Please design the spacer through which a screw-in reel handle bears on the reel's gear shaft. Heights run from the arm's seat towards the reel.

- Collar, aluminium: a 10.0 mm socket from 7.0 to 10.8 with a 0.2 mm lead-in. The spacer must stay in it for good.
- Gear shaft: flat end at 19.7, 10 mm across, with a hole of 6.2 mm, inside a 12 mm opening.
- Stud through the middle: 6.45 mm up to 16.1, then a 6.0 mm thread.
- A spring ring on the stud at 7 to 7.9 is 6.8 mm outside. It escapes if it can open to 7.45 mm; the spacer must prevent that.

The clamp is 3.7 kN, or 5.9 kN if the user greases everything. A pull of 100 N in the middle of the knob adds 7.2 N m of bending at the shaft's end, shared with the stud. Salt water, 30,000 a year.

The two end faces decide this piece. I turn it from aluminium 6061-T6, 276 MPa yield, and anodise it.

The bore is 6.9 mm for 11 mm, which clears the stud's shank and shuts the spring ring in. It then narrows to a 6.3 mm lip, just wide enough for the thread. With a 0.2 mm outer chamfer the end face is 41.7 mm²: 89 MPa in normal use and 142 MPa greased. Without the lip it would be 35.4 mm², and the greased clamp with all the bending would give 278 MPa at the edge, just above yield.

The outside is 10.03 mm, a 0.03 mm press in the socket, with a knurl on the gripped end and a chamfer to start it. The length is 12.7 mm, from the socket's floor to the shaft.

Bending is the weak spot. If the sleeve took all 7.2 N m, its edge would reach about 190 MPa, or 242 MPa greased: 5.9 kN on 41.7 mm², plus 7.2 N m on a section modulus of 71.6 mm³. That is below yield, and the stud takes a share, which only lowers it. This is why the outer chamfer is so small. One of 0.8 mm would leave 24.6 mm², and the edge would reach 417 MPa greased. The stud would then have to take four fifths of the bending to keep the edge below yield, and its 6 mm thread can't.

The socket end is the smaller face: the 0.2 mm chamfers inside and outside leave 31.0 mm², which is 190 MPa greased. The pull bends it with 5.9 N m, as it lies 12.7 mm nearer the knob. On a section modulus of 58.7 mm³ that would add 101 MPa and bring the edge to 291 MPa, above yield. But the socket's wall holds this end too. It has to take only 0.9 N m to keep the edge below yield, and that presses the 3 mm it grips with about 60 MPa, which the aluminium bears.

The part in OpenSCAD (millimetres):

```openscad
// Sleeve.

$fn = 96;

WEB_Z = 7;
SLEEVE_D = 10;
SLEEVE_TOP = 19.7;
SLEEVE_EDGE = 0.2;      // a wide edge would let the end face yield
SLEEVE_PRESS = 0.03;    // its end is also knurled where the collar grips it
CLIP_ROOM_D = 6.9;
CLIP_ROOM_H = 11;
LIP_D = 6.3;            // too narrow for the clip to leave its groove
LEAD = 0.2;             // lead-in of fitted ends and bores
SLEEVE_R = (SLEEVE_D + SLEEVE_PRESS) / 2;
SLEEVE_SIDE = [
    [SLEEVE_R - LEAD, WEB_Z],
    [SLEEVE_R, WEB_Z + 2 * LEAD],
    [SLEEVE_R, SLEEVE_TOP - SLEEVE_EDGE],
    [SLEEVE_R - SLEEVE_EDGE, SLEEVE_TOP]
];
SLEEVE_BORE = [
    [LIP_D / 2, SLEEVE_TOP],
    [LIP_D / 2, WEB_Z + CLIP_ROOM_H],
    [CLIP_ROOM_D / 2, WEB_Z + CLIP_ROOM_H],
    [CLIP_ROOM_D / 2, WEB_Z + LEAD],
    [CLIP_ROOM_D / 2 + LEAD, WEB_Z]
];

module sleeve() {
    rotate_extrude()
        polygon(concat(SLEEVE_SIDE, SLEEVE_BORE));
}

sleeve();
```
